The rear sheet of a nozzle housing, 3 mm aluminium, must be held to the steel girder that it surrounds, and must come off for service. Measured from the girder's middle plane, the girder's side face lies at x = 381 mm and the fixing point at x = 430. The sheet bears on the part's rear face. One part goes on each side, mirrored, so 16 are needed a year. The girder rotates, and each point may see 700 N in any direction from the housing's weight and a person's pull.

This is a small bracket that stands out from the girder's side, so I saw it from flat bar and weld it on by one edge. An 80 mm square gives a long weld and leaves 27 mm of metal outside the screw.

The sheet is too thin to hold a thread, so the thread is in the cleat: one M8, right through 12.7 mm of S355, or 1.6 diameters. The screw goes in from the rear and can be undone without reaching inside.

Worst bending is 700 N x 49 mm across an 80 x 12.7 section, about 16 MPa. The hole is off centre but goes right through, so turning the piece over makes it the other hand. One drilling and tapping jig serves both sides.

The model, in build123d:

```python
"""Housing cleat, as it lies on the side where x is positive.

The origin is on the screw's axis, 430 from the girder's middle plane, in the rear face that the sheet bears on.
z runs forward, and the edge at x = -49 is welded to the girder.
"""

from functools import cache
from build123d import *

HEAVY = 38.1
HALF = 12.7
GAP = 685.8
OUTER = GAP / 2 + HEAVY
CLEAT = 80
CLEAT_SCREW = (430, 1420)
LOW, CUT, O = (Align.CENTER, Align.CENTER, Align.MIN), Mode.SUBTRACT, [(0, 0)]


def boss(d, z0, z1, at=O, mode=Mode.ADD, on=Plane.XY):
    with Locations(*[on.location * Pos(x, y, min(z0, z1)) for x, y in at]):
        Cylinder(d / 2, abs(z1 - z0), align=LOW, mode=mode)


def bore(d, z0, z1, at=O, on=Plane.XY):
    boss(d, z0, z1, at, CUT, on)


def block(w, h, z0, z1, at=O, mode=Mode.ADD):
    with Locations(*[(x, y, min(z0, z1)) for x, y in at]):
        Box(w, h, abs(z1 - z0), align=LOW, mode=mode)


@cache
def make_housing_cleat():
    with BuildPart() as p:
        block(CLEAT, CLEAT, 0, HALF, [(OUTER + CLEAT / 2 - CLEAT_SCREW[0], 0)])
        bore(8, 0, HALF)
    return p.part


result = make_housing_cleat()
```
